We need the lower skin for the inboard part of a drone's left wing, 150 a year. It gives the wing its underside and, with the upper skin, closes the tube that resists twisting.

Stations x run from the aircraft's centreline; y runs aft from the main spar.
- It reaches from the root at x 118.3 to a boom socket whose side is at x 525.
- The chord shrinks from 299 to 272 mm, with 30% of it ahead of the spar. The underside lies at most 9.2 mm below the chord plane, and is nearly flat from there to the trailing edge. The upper skin meets it at that plane along the leading edge, where a glass tape bonded inside laps both skins and reaches 8 mm aft. Along the trailing edge a tapered balsa strip, 24 mm wide, is bonded between the two skins.
- Ribs stand at x 118, 270, 420 and 522. Seven spanwise stringers, about 34 mm apart, lie between 13% and 80% of the chord. All are bonded to the skin.
- Rotor thrust twists the wing by up to 19 N·m, where the section encloses about 6,500 mm².
- It sits in full sun at 40 °C, and takes knocks in handling.

Twist decides little here: with a 0.7 mm skin the shear is 19,000 / (2 × 6,500 × 0.7) = 2.1 MPa. Wrinkling matters more. Between stringers 34 mm apart this sheet stays flat to about 6 MPa, and 30 K of warmth already takes about 4.3 MPa of that. The skin may therefore show waves on a hot day under load.

I form it from polycarbonate sheet, which survives knocks that would crack a stiffer plastic. The tool is hollow, so the outside takes the tool's exact shape. The skin ends just below the chord plane, where the section is widest, so it has no undercut and lifts straight out.

A router trims the edges, and the outside is painted. At the boom socket it stops 0.12 mm short, for glue. It has no openings, which keeps the tube closed.

CAD program (CadQuery, mm):

```python
"""Left inner skin."""

import math
import cadquery as cq

BOND = 0.12  # glue line
SEAM = 0.08
POD_DRAFT = math.tan(math.radians(1.5))
ROOT_ROW, TIP_ROW = (100, 300), (1360, 216)  # station, chord
WING_BELOW, WING_EDGE, SPAR_AT = 8.5, 0.9, 0.3
WING_SKIN = 0.7
ROOT_X = 118.3
BOOM_X = 540
SOCKET_HALF = 15
END_X = BOOM_X - SOCKET_HALF - BOND


def wing_chord(x):
    (a, root), (b, tip) = ROOT_ROW, TIP_ROW
    return root + (tip - root) * (x - a) / (b - a)


def trailing(x):
    return (1 - SPAR_AT) * wing_chord(x)


def foil_point(chord, t, inset=0.0):
    """A point at t squared of the chord. The wing's section is close to Clark Y."""

    def at(t):
        u = t * t
        height = WING_BELOW / (0.233 + 0.53 * u)
        return cq.Vector(chord * (u - SPAR_AT), -(t * (1 - u) * height + WING_EDGE * u))

    way = (at(t + 1e-4) - at(t - 1e-4)).normalized()
    return at(t) + cq.Vector(-way.y, way.x) * inset


def section(x, inset):
    """The lower edge of the wing closed by a flared skirt, which runs on past the parting."""
    chord = wing_chord(x)
    points = [foil_point(chord, 1.03 * k / 16, inset) for k in range(17)]
    a, b = points[0], points[-1]
    rise = 10 + inset
    down = cq.Vector(0, rise)
    out = (b - a).normalized() * rise
    c, d = b + down + out, a + down - out * POD_DRAFT
    return (
        cq.Workplane("YZ", origin=(x, 0, 0))
        .spline(points, parameters=list(range(17)))
        .lineTo(c.x, c.y)
        .lineTo(d.x, d.y)
        .close()
        .val()
    )


def wing_half(inset, a, b):
    """The lower half of the wing, run on past the parting and the trailing edge."""
    return cq.Workplane(obj=cq.Solid.makeLoft([section(x, inset) for x in (a, b)], True))


plan = (
    cq.Workplane("XY", origin=(0, 0, -SEAM))
    .polyline([(ROOT_X, -100), (END_X, -100), (END_X, trailing(END_X)), (ROOT_X, trailing(ROOT_X))])
    .close()
    .extrude(-40)
)

result = (
    wing_half(0, ROOT_X - 5, END_X + 5)
    .cut(wing_half(WING_SKIN, ROOT_X - 10, END_X + 10))
    .intersect(plan)
)
```
